Four of these tie the outer case of a music box to its movement; at 150 boxes that is 600 a year. Each stands at the edge of a brass base plate, right behind the case's side wall.

Measure from the plate's top. The plate is 1.5 mm thick, with an edge notch 2.0 mm deep whose flat floor is 3.0 mm wide between 0.55 mm corner radii. The wall's inner face lies 0.1 mm outside the plate's edge. An M1.6 × 4 countersunk screw comes in level through the 2 mm wall, 22.5 mm up, and must find its thread in your part.

When someone picks the box up, a hand may press each part inward with 5 N at the screw. The case also comes off for service every few years, so the thread will be used again.

A flat post does this job: cut from 2 mm C260 brass sheet, then drilled and tapped. The sheet's thickness equals the notch's depth, so the post ends flush with the plate's edge and stands 0.1 mm from the wall.

Its foot is a tenon 3 mm wide and 1.5 deep, which fills the notch's flat floor and the plate's thickness. The 5 mm body forms shoulders on the plate, which set the height and keep the post square while it is soldered.

The hand's 5 N at 22.5 mm makes 112 N mm. At the tenon, the post's weakest section, that is 112 / (3 × 2² / 6) = 56 MPa, which this brass carries easily.

The solder is weaker than the brass. The post tips about the top edge of the notch's floor, and solder on that floor alone would see 112 / (3 × 1.5² / 3) = 50 MPa; soft solder gives way at about 40. So feed in solder until it also fills the 0.55 mm gap on each side of the tenon. Those two faces, 2 × 1.5 mm each, then hold the moment by themselves at 112 × 2.5 / (2 × 2 × 1.5 × (2² + 1.5²) / 3) = 22 MPa in shear.

The M1.6 thread sits 22.5 mm up and runs through the full 2 mm. A screw of 4 mm passes the wall and the gap and fills nearly all of it. The top is rounded about the hole at 2.3 mm radius, and the body narrows slightly toward it.

The part in CadQuery (millimetres):

```python
"""Upright, drawn lying flat: Y runs up from the plate's top, Z through the sheet's thickness."""

import math
import cadquery as cq


def polar(centre, radius, angle):
    return (centre[0] + radius * math.cos(math.radians(angle)), centre[1] + radius * math.sin(math.radians(angle)))


CASE_Z = 8.5
PANEL_T = 1
BASE_Z = CASE_Z + PANEL_T
PLATE_T = 1.5
DECK = BASE_Z + PLATE_T
UPRIGHT_W = 5
UPRIGHT_T = 2
UPRIGHT_TENON = 3
SIDE_SCREW_Z = 33.5

# The strip tapers between two circles, its sides tangent to both
low, low_r = (0, UPRIGHT_W / 2), UPRIGHT_W / 2
high, high_r = (0, SIDE_SCREW_Z - DECK), UPRIGHT_W / 2 - 0.2
lean = math.degrees(math.asin((low_r - high_r) / (high[1] - low[1])))

result = (
    cq.Workplane("XY")
    .moveTo(-UPRIGHT_TENON / 2, -PLATE_T)
    .lineTo(UPRIGHT_TENON / 2, -PLATE_T)
    .lineTo(UPRIGHT_TENON / 2, 0)
    .lineTo(UPRIGHT_W / 2, 0)
    .lineTo(UPRIGHT_W / 2, UPRIGHT_W / 2)
    .threePointArc(polar(low, low_r, lean / 2), polar(low, low_r, lean))
    .lineTo(*polar(high, high_r, lean))
    .threePointArc(polar(high, high_r, 90), polar(high, high_r, 180 - lean))
    .lineTo(*polar(low, low_r, 180 - lean))
    .threePointArc(polar(low, low_r, 180 - lean / 2), (-UPRIGHT_W / 2, UPRIGHT_W / 2))
    .lineTo(-UPRIGHT_W / 2, 0)
    .lineTo(-UPRIGHT_TENON / 2, 0)
    .close()
    .moveTo(*high)
    .circle(1.6 / 2)
    .extrude(UPRIGHT_T / 2, both=True)
)
```
